A robot's thin plastic end covers need small feet inside, so that they rest at the right height on the base plate. Two go in each cover, four in a robot, 800 a year.
- Cover: 3 mm ABS, upright and flat where the foot goes. Nothing may show outside or pierce the cover.
- Base plate: its top is level and 5 mm above the cover's lower edge. Its rim stands 2 mm behind the cover's inner face.
- Load: the cover's weight, and 100 N on one foot when someone leans on the cover.
- The cover is pulled off outward for service and slid back on, so the foot stays with it.

The foot must hold to an upright wall and stand on a plate that begins 2 mm behind it. So it is a T in plan: a pad 20 mm wide and 12 mm high is bonded to the cover, and a rib reaches 14 mm back from the wall. Twelve of those stand on the plate. With 100 N on 12 × 2.5 mm the pressure is 3.3 MPa, little for ABS.

ABS also bonds well to the ABS cover, and needs no screw that would show.

Pad and rib are both 2.5 mm thick, so they cool at about the same rate; 1 mm radii join them. The bonding face may sink slightly behind the rib, which the adhesive fills. The section is the same all the way up, with 0.6 degrees of draft from the underside. A small two-part mould without slides is enough, which 800 a year can pay for.

The model, in FreeCAD:

```python
"""Foot block. A bonding pad, and a rib that rests on the base plate.

The origin lies on the cover's outer face, level with the top of the base plate; y looks outward and z up.
"""

import math

import FreeCAD as App
import Part
from FreeCAD import Vector

SHELL_T = 3
FOOT_BLOCK = (20, 14, 12)
BLOCK_WALL = 2.5
BLOCK_DRAFT = 0.6
BLOCK_R = 1

width, reach, height = FOOT_BLOCK


def profile(z, inset):
    """The T-shaped outline at height z, with every side moved inward by inset."""

    def corner(x, y, radius, start, end):
        angles = [math.radians(a) for a in (start, (start + end) / 2, end)]
        return [Vector(x + radius * math.cos(a), y + radius * math.sin(a), z) for a in angles]

    side = width / 2 - inset
    back = -SHELL_T - inset
    front = -SHELL_T - BLOCK_WALL + inset

    # centres of the rounded corners, at the root and at the end of the rib
    root_x = BLOCK_WALL / 2 + BLOCK_R
    root_y = -SHELL_T - BLOCK_WALL - BLOCK_R
    end_x = BLOCK_WALL / 2 - BLOCK_R
    end_y = -SHELL_T - reach + BLOCK_R

    corners = [
        [Vector(side, back, z)],
        [Vector(-side, back, z)],
        [Vector(-side, front, z)],
        corner(-root_x, root_y, BLOCK_R + inset, 90, 0),
        corner(-end_x, end_y, BLOCK_R - inset, 180, 270),
        corner(end_x, end_y, BLOCK_R - inset, 270, 360),
        corner(root_x, root_y, BLOCK_R + inset, 180, 90),
        [Vector(side, front, z)],
    ]
    edges = []
    for points, following in zip(corners, corners[1:] + corners[:1]):
        if len(points) == 3:
            edges.append(Part.Arc(*points).toShape())
        edges.append(Part.LineSegment(points[-1], following[0]).toShape())
    return Part.Wire(edges)


top_inset = height * math.tan(math.radians(BLOCK_DRAFT))
block = Part.makeLoft([profile(0, 0), profile(height, top_inset)], True, True)

result = block
Part.show(result)
```
